Design the innermost length of a drone's removable left wing, from y 170 to 457 mm. In the wing's plane x is forward, y outboard and z up.

The aerofoil is 13% thick with 4% camber, set at 1.5°. Its nose is at x 110 with a chord of 283 at the root, and at x 113 with 274 outboard, where the next segment joins.

A carbon box spar, 50 x 25, runs through at x 38, z 8.4, and a 12 mm carbon tube at x -78, z 5. Both are fixed in the next segment and carry the bending.

In the root face sits a connector at x -42, z 7.5: flange 53 x 12.5, body 41 x 11, screws 47 apart. Its leads run outboard. A latch tongue, 6.35 x 8, enters 39 mm deep at x -10, z 11 to 19. It meets a sprung button with a 22 x 28 cap, centred at y 194 in the top skin.

Lift here is 53 N at 3 g. Service is outdoors, -10 to 40 °C. 40 a year.

The spars take the bending, so this piece holds the aerofoil's shape, passes 53 N to the spars and houses the latch and plug. I print it in PA12 powder, which puts all of that in one piece without a mould, and paint it.

The skin is 1.1 mm, with 1.6 mm end ribs and 1 mm ribs at y 266 and 362. Thin lengthwise webs stiffen the skin, and two of them rest it on the spars.

Nylon grows about 0.1 mm per metre and kelvin: 0.86 mm over 287 mm in 30 K. Carbon hardly moves. So the spars slide dry in four pairs of collars with 0.15 mm of play a side, and only the outer end is bonded.

Solid walls surround the button, its spring and the tongue's way, whose mouth is flared to guide the tongue in. The connector has its own stepped pocket. An 18 mm way carries its leads, and 18 mm openings near the nose in both end ribs let the loose powder out.

The model, in CadQuery:

```python
"""Left root segment."""

import math
import cadquery as cq

BOND = 0.15  # glue line and slip fit of printed pieces, a side
SEAM = 0.3  # gap round the button's cap and the tongue, and depth of panel lines and marks
PANEL_LINE = 0.9
MARK_D = 4  # shallow discs that only look like flush screw heads; no screw sits there
LEAD_IN = 1  # flare of the tongue's mouth, a side
EDGE = 1.2  # thickness of trailing edges
FAR = 3000
INCIDENCE = 1.5
WING_THICK = 0.13
WING_CAMBER = 0.04
ROOT_Y, BOOM_SEAM_Y, TIP_Y = 170, 745, 1123
SPLICE_Y = 457  # the inner panel is longer than the printer
ROOT_LE, ROOT_CHORD, TIP_LE, TIP_CHORD = 110, 283, 120, 253
SKIN = 1.1
RIB = 1.0
END_RIB = 1.6
SPAR_X = 38
SPAR_Z = 8.4
SPAR = (50, 25)
SPAR_R = 3
REAR_SPAR_X = -78
REAR_SPAR_Z = 5
REAR_SPAR_D = 12
DUCT_X, DUCT_Z, DUCT_D = -42, 7.5, 18
SPAR_LINE_X, FLAP_LINE_X = -10, (-118, -98)
ROOT_MARKS = ((-88, 194), (-60, 190))
LATCH, LATCH_OFFSET = (22, 28, 3), 24
STEM, LATCH_TRAVEL, LATCH_PLAY, LATCH_STOP = (18, 8, 15.8), 3, 0.25, (7.4, -10, -9)  # the button's stem, and the screw that keeps it in
TONGUE = (6.35, 8)
TONGUE_ENDS = (-46, 15)
TONGUE_DROP = 6
LATCH_SPRING = (0.5, 6, 7)
LATCH_SPRING_SEAT = -26
ROOT_PLUG = (53, 12.5, 1)
ROOT_PLUG_BODY = (41, 11, 10)
ROOT_PLUG_PITCH = 47.04
ROOT_PLUG_GAP = 6.4


def between(a, b, t):
    return a + (b - a) * t


def around(middle, size):
    return middle - size / 2, middle + size / 2


def less(shape, *tools):
    solids = [solid for tool in tools for solid in tool.solids().vals()]
    return cq.Workplane(obj=shape.val().cut(*solids))


def slab(x=(-FAR, FAR), y=(-FAR, FAR), z=(-FAR, FAR)):
    return cq.Workplane("XY", origin=(x[0], y[0], z[0])).box(x[1] - x[0], y[1] - y[0], z[1] - z[0], centered=False)


def peg(d, z0, z1):
    return cq.Workplane("XY", origin=(0, 0, z0)).circle(d / 2).extrude(z1 - z0)


def spanwise(d, x, z, y0, y1):
    return cq.Workplane("XZ", origin=(x, y1, z)).circle(d / 2).extrude(y1 - y0)


def spanwise_tablet(width, height, x, z, y0, y1, radius):
    return cq.Workplane("XZ", origin=(x, y1, z)).rect(width, height).extrude(y1 - y0).edges("|Y").fillet(radius)


def foil_z(foil, u, side):
    """Height of a NACA four-digit aerofoil at the share u of its chord: side 1 above, -1 below, 0 the mean line."""
    nose, chord, thick, camber, incidence = foil
    half = 5 * thick * (0.2969 * math.sqrt(u) - 0.126 * u - 0.3516 * u ** 2 + 0.2843 * u ** 3 - 0.1036 * u ** 4)
    mean = camber * (u * (0.8 - u) / 0.16 if u < 0.4 else (1 - u) * (0.2 + u) / 0.36)
    return chord * (mean + side * half) + side * EDGE * u / 2 + math.tan(math.radians(incidence)) * (nose - u * chord - SPAR_X)


def foil_at(foil, x, side):
    return foil_z(foil, (foil[0] - x) / foil[1], side)


def wing_foil(y):
    t = (y - ROOT_Y) / (TIP_Y - ROOT_Y)
    return between(ROOT_LE, TIP_LE, t), between(ROOT_CHORD, TIP_CHORD, t), WING_THICK, WING_CAMBER, INCIDENCE


def foil_wire(y, wall=0.0):
    """The aerofoil's outline at y; with wall, that of the room inside."""
    foil = wing_foil(y)
    nose, chord = foil[:2]
    shares = [(k / 12) ** 2 for k in range(13)]

    def point(u, side):
        slope = (foil_z(foil, u + 1e-5, side) - foil_z(foil, u, side)) / (1e-5 * chord)
        lap = 1 + 0.5 * math.exp(-u / 0.04)  # thicker round the leading edge
        return cq.Vector(nose - u * chord, y, foil_z(foil, u, side) - side * wall * lap * math.hypot(1, slope))

    def closes(inside, outside):
        for _ in range(24):
            u = (inside + outside) / 2
            inside, outside = (u, outside) if point(u, 1).z - point(u, -1).z > 0.9 else (inside, u)
        return inside

    if not wall:
        points = [point(u, 1) for u in shares[::-1]] + [point(u, -1) for u in shares[1:]]
        skin = cq.Edge.makeSpline(points, parameters=[float(k) for k in range(25)])
        return cq.Wire.assembleEdges([skin, cq.Edge.makeLine(points[-1], points[0])])
    first, last = max(closes(0.3, 0), 3 * wall / chord), closes(0.3, 1)
    upper, lower = ([point(between(first, last, u), side) for u in shares] for side in (1, -1))
    over, under = (cq.Edge.makeSpline(points, parameters=[float(k) for k in range(13)]) for points in (upper, lower[::-1]))
    return cq.Wire.assembleEdges([over, cq.Edge.makeLine(upper[-1], lower[-1]), under, cq.Edge.makeLine(lower[0], upper[0])])


def panel(y0, y1, wall=0.0):
    """A straight-tapered panel from y0 to y1; with wall, the room inside it."""
    return cq.Workplane(obj=cq.Solid.makeLoft([foil_wire(y, wall) for y in (y0, y1)], True))


def top_mark(wing, x, y):
    """A mark where the upright line at x, y leaves the wing, square to the skin."""
    upright = cq.Edge.makeLine(cq.Vector(x, y, 0), cq.Vector(x, y, 100))
    point = max((v.Center() for v in upright.intersect(wing.val()).Vertices()), key=lambda p: p.z)
    skin = max(wing.faces().vals(), key=lambda face: face.Area())
    plane = cq.Plane(origin=point, normal=skin.normalAt(point))
    return cq.Workplane(plane).workplane(offset=-SEAM).circle(MARK_D / 2).extrude(SEAM + 1)


def spar_line(y):
    return SPAR_LINE_X


def flap_line(y):
    return between(*FLAP_LINE_X, (y - ROOT_Y) / (BOOM_SEAM_Y - ROOT_Y))


def line_zone(line, y0, y1, width, z0=-30, z1=60):
    corners = [(line(y0) - width / 2, y0), (line(y0) + width / 2, y0), (line(y1) + width / 2, y1), (line(y1) - width / 2, y1)]
    return cq.Workplane("XY", origin=(0, 0, z0)).polyline(corners).close().extrude(z1 - z0)


def latch_seat(seam_y):
    """Where the latch button's cap has its underside, outboard of a seam."""
    y = seam_y + LATCH_OFFSET
    return SPAR_LINE_X, y, round(foil_at(wing_foil(y), SPAR_LINE_X, 1) - LATCH[2] + 0.5, 1)


def tongue_way(grow, y0, y1):
    return slab(around(0, TONGUE[0] + 2 * grow), (y0, y1), (-TONGUE_DROP - TONGUE[1] - grow, -TONGUE_DROP + grow))


def latch_housing(seam_y):
    """What stays solid round the button, its spring, its stop screw and the tongue."""
    stop_x, stop_y, stop_z = LATCH_STOP
    solid = [
        slab(around(0, LATCH[0] + 3), around(0, LATCH[1] + 3), (-LATCH_TRAVEL - 1.2, 20)),
        slab(around(0, STEM[0] + 3), around(0, STEM[1] + 3), (-STEM[2] - LATCH_TRAVEL - 1.5, 0)),
        peg(LATCH_SPRING[1] + 3.2, -50, 0),
        tongue_way(1.6, -LATCH_OFFSET, TONGUE_ENDS[1] + 2.5),
        tongue_way(2.6, -LATCH_OFFSET, 4 - LATCH_OFFSET),
        spanwise(7.2, stop_x, stop_z, -LATCH_OFFSET, stop_y + 6),
    ]
    return [s.translate(latch_seat(seam_y)) for s in solid]


def latch_recess(seam_y):
    stop_x, stop_y, stop_z = LATCH_STOP
    cap = (
        cq.Workplane("XY", origin=(0, 0, -LATCH_TRAVEL))
        .rect(LATCH[0] + 2 * SEAM, LATCH[1] + 2 * SEAM)
        .extrude(10 + LATCH_TRAVEL)
        .edges("|Z")
        .fillet(2.3)
    )
    wide = SEAM + LEAD_IN
    mouth = (
        cq.Workplane("XZ", origin=(0, -LATCH_OFFSET - 0.5, -TONGUE_DROP - TONGUE[1] / 2))
        .rect(TONGUE[0] + 2 * wide, TONGUE[1] + 2 * wide)
        .workplane(offset=-3)
        .rect(TONGUE[0] + 2 * SEAM, TONGUE[1] + 2 * SEAM)
        .loft(ruled=True)
    )
    away = [
        cap,
        slab(around(0, STEM[0] + 2 * LATCH_PLAY), around(0, STEM[1] + 2 * LATCH_PLAY), (-STEM[2] - LATCH_TRAVEL - SEAM, 0)),
        peg(LATCH_SPRING[1] + 0.8, LATCH_SPRING_SEAT, -STEM[2]),
        tongue_way(SEAM, -LATCH_OFFSET, TONGUE_ENDS[1] + 1),
        mouth,
        spanwise(1.7, stop_x, stop_z, stop_y - 1, stop_y + 7),
        spanwise(4.8, stop_x, stop_z, stop_y - 20, stop_y),
    ]
    return [a.translate(latch_seat(seam_y)) for a in away]


ROOT_PLUG_BACK = ROOT_PLUG_GAP / 2 + ROOT_PLUG[2] + ROOT_PLUG_BODY[2]


def root_plug_boss():
    return slab(around(DUCT_X, ROOT_PLUG[0] + 5), (ROOT_Y, ROOT_Y + ROOT_PLUG_BACK - 2), around(DUCT_Z, ROOT_PLUG[1] + 4))


def root_plug_seat(play):
    steps = ((ROOT_PLUG, ROOT_PLUG_GAP / 2 + ROOT_PLUG[2]), (ROOT_PLUG_BODY, ROOT_PLUG_BACK + 1))
    front = ROOT_Y + ROOT_PLUG_GAP / 2
    return [
        *(spanwise_tablet(size[0] + 2 * play, size[1] + 2 * play, DUCT_X, DUCT_Z, ROOT_Y - 1, ROOT_Y + depth, 2) for size, depth in steps),
        *(spanwise(1.7, x, DUCT_Z, front, front + 8) for x in around(DUCT_X, ROOT_PLUG_PITCH)),
    ]


def spar_way(grow, y0, y1):
    return spanwise_tablet(SPAR[0] + 2 * grow, SPAR[1] + 2 * grow, SPAR_X, SPAR_Z, y0, y1, SPAR_R + grow)


def rib(y, thick=RIB):
    """A rib with its lightening holes and cable way."""
    outline = cq.Workplane("XZ", origin=(0, y + thick / 2, 0)).rect(2 * FAR, 2 * FAR)
    for d, x, z in ((20, 82, 7), (22, 6, 10), (DUCT_D, DUCT_X, DUCT_Z), (5, -124, 1)):
        outline = outline.moveTo(x, z).circle(d / 2)
    return outline.extrude(thick)


def web(line, y0, y1, z):
    """A shear web behind a panel line, with lightening holes."""
    count = round((y1 - y0) / 48)
    stations = [between(y0, y1, (k + 0.5) / count) for k in range(count)]
    size = 2.2 * z if z > 6 else 7
    holes = [
        cq.Workplane("YZ", origin=(line(y) - 6, y, z)).rect(34, size).extrude(12).edges("|X").fillet(size / 2 - 0.3)
        for y in stations
    ]
    return less(line_zone(line, y0, y1, 1.6), *holes)


def wing_segment(y0, y1, solid, away, lines):
    """A length of wing: skin and end ribs, with what stays solid inside it and what is cut away."""
    room = less(panel(y0 + END_RIB, y1 - END_RIB, SKIN), *solid)
    under_lines = panel(y0 - 2, y1 + 2, SEAM)
    segment = panel(y0, y1)
    for tools in ([room], away, [less(zone, under_lines) for zone in lines]):
        segment = less(segment, *tools).clean()
    return segment


def inner_segment(y0, y1, ribs, solid, away):
    stringers = [less(slab(around(x, 1.6)), slab(z=around(z, d + 0.4))) for x, z, d in ((SPAR_X, SPAR_Z, SPAR[1]), (REAR_SPAR_X, REAR_SPAR_Z, REAR_SPAR_D))]  # rest the skins on the spars
    webs = [web(spar_line, y0, y1, 9), web(flap_line, y0, y1, 3), *stringers]
    stations = (y0 + 4, *ribs, y1 - 4)
    seats = [
        *(spar_way(1.35, *around(y, 9)) for y in stations),
        *(spanwise(REAR_SPAR_D + 2.7, REAR_SPAR_X, REAR_SPAR_Z, *around(y, 9)) for y in stations),
    ]
    tubes = [spar_way(BOND, y0 - 1, y1 + 1), spanwise(REAR_SPAR_D + 2 * BOND, REAR_SPAR_X, REAR_SPAR_Z, y0 - 1, y1 + 1)]
    escapes = [spanwise(18, 82, 7, y - 3, y + 3) for y in (y0, y1)]
    lines = [line_zone(line, y0 - 1, y1 + 1, PANEL_LINE, z0=3) for line in (spar_line, flap_line)]
    return wing_segment(y0, y1, [*map(rib, ribs), *webs, *seats, *solid], [*tubes, *escapes, *away], lines)


def make_left_root_segment():
    wing = panel(ROOT_Y, SPLICE_Y)
    solid = [*latch_housing(ROOT_Y), root_plug_boss()]
    away = [
        *latch_recess(ROOT_Y),
        *root_plug_seat(BOND),
        spanwise(DUCT_D, DUCT_X, DUCT_Z, *around(SPLICE_Y, 8)),
        *(top_mark(wing, x, y) for x, y in ROOT_MARKS),
    ]
    return inner_segment(ROOT_Y, SPLICE_Y, (266, 362), solid, away)


result = make_left_root_segment()
```
